A 4 kg carriage runs front to back on two rails. This part guides it on the right rail; the left rail only supports it.

Origin on the rail's axis: x toward the outer wall, z up.

1. Rail: 16 mm. Use two flanged plain bushes, 16 × 18 × 12 mm, with a 24 mm flange 1 mm thick.
2. The carriage's floor lies at z 19, with 5.5 mm holes at x −14.5, 46 mm apart along the rail.
3. The belt's back runs at z −13, centred at x 6. A clamp plate fixes there from below with two M4 screws at x −14.5, 20 mm apart.
4. The outer wall is at x 13.
5. The end stops are 339 mm apart and 273 mm of travel is needed, so length over the bush flanges is 66 mm at most.
6. The left support drags with about 4 N, 264 mm away, and must not make the carriage jam.
7. Speed 50 mm/s, indoors, 200 parts a year.

The heights of floor and belt make the block 32 mm tall, and 32 mm wide also fits, so it is sawn from square 6061-T6 bar. One 18 mm bore is reamed straight through, which keeps both bushes in line, and the part is anodised.

Length resists jamming. At 62 mm the bushes' centres are about 51 mm apart. The left drag gives 4 N × 264 mm / 51 mm = 21 N on each bush; at a friction of 0.2 that costs 8 N more pull, and the carriage still runs freely. Over the flanges it measures 64 mm, which leaves 275 mm of travel.

The bore sits off centre. Outward the block ends at x 12, 1 mm from the wall, with 3 mm of metal beside the bore. Inward it reaches x −20, to make room for the screws.

M5 threads from above and M4 threads from below lie on one line beside the bore. They are blind, and at different places along the block.

The model, in CadQuery:

```python
"""Slider."""

import cadquery as cq

SIDES = (-1, 1)
PITCH = {2.5: 0.45, 3: 0.5, 4: 0.7, 5: 0.8, 6: 1, 8: 1.25}
RAIL_X = 132
RAIL_Z = 204
SLIDER_L = 62
SLIDER_X = (112, 144)
SLIDER_LOW = 191
SLIDER_BUSH = (16, 18, 12)
SLIDER_SCREW_X = 117.5
SLIDER_SCREWS = 46
CLAMP_SCREWS = 20
HOOD_LOW = 223


def tap_blind(part, face, m, depth, points):
    """A blind thread, with its core hole three pitches deeper."""
    return (
        part.faces(face)
        .workplane(origin=(0, 0, 0))
        .pushPoints(points)
        .hole(m, depth)
        .pushPoints(points)
        .hole(round(m - PITCH[m], 1), depth + 3 * PITCH[m])
    )


x0, x1 = (x - RAIL_X for x in SLIDER_X)
low, top, x = SLIDER_LOW - RAIL_Z, HOOD_LOW - RAIL_Z, SLIDER_SCREW_X - RAIL_X

slider = (
    cq.Workplane("XY", origin=(x0, 0, low))
    .box(x1 - x0, SLIDER_L, top - low, centered=(False, True, False))
    .faces("<Y")
    .workplane(origin=(0, 0, 0))
    .hole(SLIDER_BUSH[1])
)
slider = tap_blind(slider, ">Z", 5, 11, [(x, s * SLIDER_SCREWS / 2) for s in SIDES])
slider = tap_blind(slider, "<Z", 4, 10, [(x, s * CLAMP_SCREWS / 2) for s in SIDES])

result = slider
```
